Four of these carry a 52 kg drone that stands on its tail and cruises nose-up axis first, so in flight the air comes from above the foot. Heights are from the ground, with the foot's own upright axis as centre.

- Leg: a 12 mm carbon rod that comes down at 36° to the level. Its centreline crosses the foot's axis 61 mm up, and the rod ends 12 mm beyond.
- A rubber sole 3 mm thick and 70 mm across is bonded underneath.
- Hard landing: 500 N down, with up to 300 N of friction along the ground in the leg's plane.
- Grass and concrete, -10 to +40 °C.
- It hangs at the end of a springy leg, so it should be light.
- Forty a year.

The rod sits about 44 mm deep in the foot, so the middle of the joint lies 67 mm up and 8 mm to the leg's side of the foot's axis. At worst both loads turn the foot the same way, and the joint sees 300 × 67 + 500 × 8 = 24,100 N mm. That presses on the bore's ends with 6 × 24,100 / (12 × 44²) = 6.2 MPa. The push across the rod, 500 × cos 36° + 300 × sin 36° = 581 N, adds 581 / (12 × 44) = 1.1 MPa, which makes a peak of 7.3 MPa. PA12 carries that easily.

The bore is 12.3 mm, which leaves room for glue. It runs through a solid web 20 mm thick in the leg's plane, where the load is. On both sides of the web the foot is hollow with 3 mm walls, open at the bottom so that loose powder falls out. The sole then closes it.

The base is 72 mm across, so the sole's edge doesn't overhang. The rim and the web back two thirds of the sole, and the rubber spans the two openings between them. Parked, the backed part presses with only 0.05 MPa, which turf bears. Above the base the foot narrows to a point 129 mm up, because the air meets it there in cruise. Sintering gives this shape without tooling.

The part in build123d (millimetres):

```python
"""Foot."""

import math
from build123d import *

def sin(degrees):
    return math.sin(math.radians(degrees))


def cos(degrees):
    return math.cos(math.radians(degrees))


BOND = 0.3
LEG_ROOT, LEG_SPLAY, LEG_FALL, FOOT_Y = (80, 0, 475), 12, 36, 557
LEG_D, LEG_START, LEG_LENGTH, SOLE_T = 12, 136, 580, 3
FOOT_R, FOOT_TOP = 36, 129


def pin(at, along, d, start, end):
    """A round bar along a line, from start to end."""
    along = Vector(along).normalized()
    return Solid.make_cylinder(d / 2, end - start, Plane(Vector(at) + along * start, z_dir=along))


def block(x0, x1, y0, y1, z0, z1):
    return Solid.make_box(x1 - x0, y1 - y0, z1 - z0, Plane((x0, y0, z0)))


FOOT_OUT = FOOT_Y / cos(LEG_SPLAY)


def foot_body(wall):
    with BuildPart() as body:
        with BuildSketch(Plane.XZ):
            with BuildLine():
                tip, waist = (0, FOOT_TOP - 3 * wall), (30.5 - wall, 45)
                base = [(waist[0], SOLE_T)] if wall else [(FOOT_R - 1, SOLE_T), (FOOT_R, SOLE_T + 1), (FOOT_R, 14), (waist[0], 21)]
                Polyline(tip, (0, SOLE_T), *base, waist)
                Spline(waist, (24.5 - wall, 84), (13.5 - wall, 111), tip, tangents=((0, 1), (-1, 0.9)))
            make_face()
        revolve(axis=Axis.Z)
    return body.part


way = Vector(cos(LEG_FALL), 0, -sin(LEG_FALL))
with BuildPart() as foot:
    add(foot_body(0))
    add(foot_body(3) - block(-50, 50, -10, 10, 0, 200), mode=Mode.SUBTRACT)
    add(pin((-FOOT_OUT, 0, LEG_ROOT[2]), way, LEG_D + BOND, 600, LEG_START + LEG_LENGTH), mode=Mode.SUBTRACT)

result = foot.part
```
